- Closes the underside of a robot arm's cast foot, so that dust and splashes stay out of the wiring room.
- Datum: the foot's mounting plane, which stands on a flat stand. Nothing may reach below it.
- The cover lies in a round recess, Ø147 and 5.5 mm deep.
- The recess floor holds an O-ring of 1.5 mm cord on a mean diameter of 127 mm, in a groove 1.15 mm deep.
- Eight M3 threads lie on a 138 mm circle, evenly spaced. Each starts 2 mm below the recess floor.
- It carries no load but the O-ring's push and the screws.
- Workshop air, IP54. 800 a year.

The cover only has to press an O-ring flat, so a plain disc will do. I cut it by laser from 2 mm 5052-H32 sheet, which needs no tool of its own and no machining.

At Ø146 it drops into the Ø147 recess with 0.5 mm all round. Eight 3.4 mm holes on the 138 mm circle leave 2.3 mm of metal to the edge. The screws lie outside the O-ring, so they need no seals.

In the 5.5 mm recess the sheet leaves 3.5 mm. An M3 button head takes 1.65 mm of that and stays 1.85 mm above the stand, so the holes need no countersinks. With the thread starting 2 mm down, each screw has 4 mm of free length to stretch, which helps it stay tight on so thin a sheet.

CAD program (CadQuery, mm):

```python
"""Base cover. Its underside is at z = 0, which lies 3.5 above the foot's mounting plane; the face at z = 2 presses the O-ring."""

import cadquery as cq

CLEAR = {2.5: 2.9, 3: 3.4, 4: 4.5, 5: 5.5}
COVER_D = 146
COVER = 2
COVER_CIRCLE = 138
COVER_SCREWS = 8


def make_base_cover():
    return (
        cq.Workplane("XY")
        .circle(COVER_D / 2)
        .polarArray(COVER_CIRCLE / 2, 180 / COVER_SCREWS, 360, COVER_SCREWS)
        .circle(CLEAR[3] / 2)
        .extrude(COVER)
    )


result = make_base_cover()
```
